We need the piece that holds the lowest bearing of a spraying helicopter's rotor mast between the two frame sides. Take the mast's axis and the line of the frame screws as datum.

The sides' inner faces are 70 mm apart. On the screw line each side has M3 clearance holes 13 mm ahead of and behind the axis, and holes for 3 mm dowels at 7 mm. The dowel hole behind the axis is 3.03 mm wide; the one ahead of it is 3.2 mm, to take up the error of their spacing. The dowels are 8 mm long and the sides 2.5 mm thick.

The bearing is a sealed 6902, 15 × 28 × 7 mm. Its upper face lies 6 mm above the screw line, and a sleeve on the mast rests on its inner ring. The mast ends 3 mm below the line. A bolt's head and nut sweep past 2 mm above the bearing.

The gears push the bearing sideways with up to 300 N, and a hard landing presses it down with 80 N. Expect wet chemicals and dust. 300 a year.

The bearing must sit square and on the same line as the bearings above it, so I mill one solid block of 6061 and let dowels place it. Screws alone would let it shift within their clearance. The dowels don't square it by themselves: in the sides' holes they have 0.1 mm of play each way at the front and 0.015 mm at the rear, which over 14 mm lets the block tip by about 0.5°. A ball bearing should see less than 0.2°. So tighten the screws only with the mast standing in all its bearings and its sleeve resting on this one.

The block is 38 × 70 × 12 mm. The seat is 7 mm deep and opens upward, so the bearing is flush and nothing reaches the bolt head. Below it, 5 mm of metal with a 25 mm hole supports only the outer ring and takes the landing load. The seat is 0.02 mm over size for retaining compound. At 38 mm wide, 5 mm of wall is left in front of and behind the bearing.

Screw and dowel holes lie at half the thickness. The dowel holes are reamed 0.03 mm under size, so the pins stay in the block when a side comes off. Two 12 mm holes beside the bearing take out weight.

The model, in build123d:

```python
"""Lower block. The mast's axis is x = y = 0, and x points forward; z = 0 is the underside, 6 mm below the line of the frame screws."""

from build123d import *

TAPPED = 10  # depth of a blind M3 or M4 hole
BEDDED = 0.02  # play of a bearing ring that is set in retaining compound
TIGHT = 0.03
DOWEL_D = 3
DOWEL_L = 8
LEAD_IN = 0.4  # chamfer at the mouth of a fitted bore
MAST_BEARING = (15, 28, 7)  # 6902-2RS: bore, outside, width
FRAME_W, SIDE_T = 70, 2.5  # between the sides
HALF_W = FRAME_W / 2
LOWER_T = 12
LOWER_SCREWS = (-13, 13)
LOWER_DOWELS = (-7, 7)
Y = Vector(0, 1, 0)
Z = Vector(0, 0, 1)
UP = (Align.CENTER, Align.CENTER, Align.MIN)
BOTH = (-1, 1)


def along(spot, way, across=None):
    """The place at spot whose z points along way."""
    return Plane(spot, x_dir=across, z_dir=way).location


def holes(d, depth, way, *spots):
    """Holes that enter at the spots and run along way."""
    with Locations(*[along(spot, way) for spot in spots]):
        Cylinder(d / 2, depth, align=UP, mode=Mode.SUBTRACT)


def side_holes(xs, z, dowels=()):
    """The M3 holes, and those for dowels, in both ends of a block that stands between the frame sides."""
    for s in BOTH:
        holes(3, TAPPED, -s * Y, *[(x, s * HALF_W, z) for x in xs])
        if dowels:
            holes(DOWEL_D - TIGHT, DOWEL_L - SIDE_T + 1.5, -s * Y, *[(x, s * HALF_W, z) for x in dowels])


def bore(d, depth, way, spot):
    """A fitted hole with a lead-in."""
    holes(d, depth, way, spot)
    with Locations(along(spot, way)):
        Cone(d / 2 + LEAD_IN, d / 2, LEAD_IN, align=UP, mode=Mode.SUBTRACT)


def seat(bearing, z, way, thickness):
    """A bearing seat that opens at z, with a shoulder for the outer ring only."""
    bore(bearing[1] + BEDDED, bearing[2], way, (0, 0, z))
    holes(bearing[1] - 3, thickness, way, (0, 0, z))


with BuildPart() as block:
    with BuildSketch():
        RectangleRounded(38, FRAME_W, 2)
    extrude(amount=LOWER_T)
    holes(12, LOWER_T, Z, (0, -24), (0, 24))
    seat(MAST_BEARING, LOWER_T, -Z, LOWER_T)
    side_holes(LOWER_SCREWS, LOWER_T / 2, LOWER_DOWELS)

result = block.part
```
